- Connects one end of a 21700 battery cell to its neighbour or to a lead.
- Datum: the cell's axis.
- The cell is 21.2 mm across. Its positive button is 9.5 mm across; the shoulder round it is the negative can, covered by an insulating ring with an 11 mm hole.
- The tab is welded at the middle and must stand out past the can, where it is soldered after the cells are stacked.
- It points diagonally into a corner of the case, whose walls are 11.0 mm from the axis.
- Between two cells there is 0.6 mm for two tabs.
- Current: 17 A in hover, 60 A at most.
- 900 a year.

Two tabs share 0.6 mm, so each is 0.3 mm thick. At that thickness copper is the sensible conductor: 8 mm of width gives 2.4 mm². Over 11 mm from the weld to the ear that is 0.08 milliohm, or 0.3 W at 60 A.

The tab is a flat strip 18 mm long with round ends, cut from sheet and tumbled, so that no burr can pierce the insulating ring it crosses.

It reaches 5 mm behind the axis, which covers most of the button for welding, and 13 mm ahead. The ear therefore stands 2.4 mm past the can and can be soldered without heating the cell's end directly.

The round end is needed in the corner. On the diagonal it comes to 10.4 mm from the axis toward each wall, inside the 11.0 available. Square corners would come to 12.0.

CAD program (build123d, mm):

```python
"""Cell tab."""

from build123d import *

STRAP_T = 0.3
TAB_REACH = 13


def outline(points, r=0, grow=0):
    with BuildSketch() as sketch:
        turning = sum(a[0] * b[1] - b[0] * a[1] for a, b in zip(points, [*points[1:], points[0]]))
        Polygon(*(points if turning > 0 else points[::-1]), align=None)
        if grow:
            offset(amount=grow, kind=Kind.INTERSECTION)
        if r:
            fillet(sketch.vertices(), r)
    return sketch.sketch


def prism(shape, start, end, plane=Plane.XY, r=0, mode=Mode.ADD):
    """Extrudes an outline along the plane's normal."""
    sketch = outline(shape, r) if isinstance(shape, list) else shape
    return extrude(plane.offset(start) * sketch, amount=end - start, dir=plane.z_dir, mode=mode)


def slot(length, width):
    with BuildSketch() as sketch:
        SlotOverall(length, width)
    return sketch.sketch


with BuildPart() as part:
    prism(Pos(TAB_REACH - 9, 0) * slot(18, 8), 0, STRAP_T)

result = part.part
```
